- Shaft end of a conveyor's drive drum, between the drum's hub, a bearing and a hollow-shaft reducer.
- Datum: the hub's outer face; distances run outward along the axis.
- Hub: bore 28 mm, 45 mm deep, for a press fit. A 6 mm spring pin crosses it 10 mm inside the face.
- Bearing: bore 25 mm, inner ring from 16.7 to 50.8 mm, centre at 31 mm.
- Reducer: hollow shaft 25 mm, from 55 to 147 mm, with a keyway for an 8 x 7 x 50 mm key centred at 101 mm. The journal must not stick out of it.
- Torque 35 N·m, peak 70 N·m. The belt pulls with 1,500 N across this bearing.
- Wiped down daily. 30 a year.

This is a round piece with fits at both ends, so it is turned from 304 bar, which stands the daily wiping. The keyseat is milled afterwards.

The hub seat is 28.04 mm for a 28 mm bore and fills its 45 mm depth. The cross hole for the pin secures the press fit against turning.

A 32 mm collar stops the journal on the hub's face. It ends at 16.5 mm, 0.2 mm before the bearing's ring, so it does not press on the ring.

The shaft is 24.98 mm and slides through both bearing and reducer. It ends at 144.5 mm, 2.5 mm inside the hollow shaft.

At the hub's face the belt bends it with 1,500 N x 31 mm = 47 N·m, or 22 MPa. Peak torque gives 23 MPa of shear in the 25 mm shaft. The key seat is 4 mm deep. At peak the key bears 70 / 0.0125 = 5.6 kN, about 33 MPa on the seat's straight 42 mm.

CAD program (FreeCAD, mm):

```python
"""Drive journal."""

import FreeCAD as App
import Part
from FreeCAD import Vector

RIGHT, UP = Vector(1, 0, 0), Vector(0, 0, 1)
DRUM_L = 1260
JOURNAL_D = 25
COLLAR_D = 32
COLLAR_L = 16.5
DRIVE_JOURNAL_L = 128
HUB_BORE = 28
HUB_BOSS_L = 20
TIGHT = 0.02  # the hub seat is twice this larger than its bore
HUB_L = 25
DRUM_KEY, DRUM_KEY_SEAT = (8, 7, 50), 4  # DIN 6885 key
WORM_Y = -751
DRUM_KEY_OUT = -WORM_Y - DRUM_L / 2 - HUB_BOSS_L
SPRING_PIN_D = 6


def turned(corners):
    """A body of revolution about z, from (diameter, z) corners."""
    points = [Vector(d / 2, 0, z) for d, z in corners]
    profile = Part.Face(Part.makePolygon(points + points[:1]))
    return profile.revolve(Vector(0, 0, 0), UP, 360)


def drum_journal(length):
    """Press seat in the hub with its cross pin's hole, collar, and the seat of the flange unit."""
    seat, deep, end = HUB_BORE + 2 * TIGHT, HUB_L + HUB_BOSS_L, COLLAR_L + length
    journal = turned([
        (0, -deep),
        (HUB_BORE - 1, -deep),
        (seat, 1 - deep),
        (seat, 0),
        (COLLAR_D, 0),
        (COLLAR_D, COLLAR_L),
        (JOURNAL_D - 0.02, COLLAR_L),
        (JOURNAL_D - 0.02, end - 1),
        (JOURNAL_D - 2, end),
        (0, end),
    ])
    pin_hole = Part.makeCylinder(SPRING_PIN_D / 2, COLLAR_D, Vector(-COLLAR_D / 2, 0, -HUB_BOSS_L / 2), RIGHT)
    return journal.cut(pin_hole)


def key_seat():
    """Round-ended key seat, cut inwards from the journal's surface."""
    x, r = JOURNAL_D / 2, DRUM_KEY[0] / 2
    low = DRUM_KEY_OUT - DRUM_KEY[2] / 2
    high = DRUM_KEY_OUT + DRUM_KEY[2] / 2
    a, b = Vector(x, r, low + r), Vector(x, r, high - r)
    c, d = Vector(x, -r, high - r), Vector(x, -r, low + r)
    slot = Part.Wire([
        Part.LineSegment(a, b).toShape(),
        Part.Arc(b, Vector(x, 0, high), c).toShape(),
        Part.LineSegment(c, d).toShape(),
        Part.Arc(d, Vector(x, 0, low), a).toShape(),
    ])
    return Part.Face(slot).extrude(RIGHT * -DRUM_KEY_SEAT)


journal = drum_journal(DRIVE_JOURNAL_L).cut(key_seat())

result = journal.removeSplitter()
Part.show(result)
```
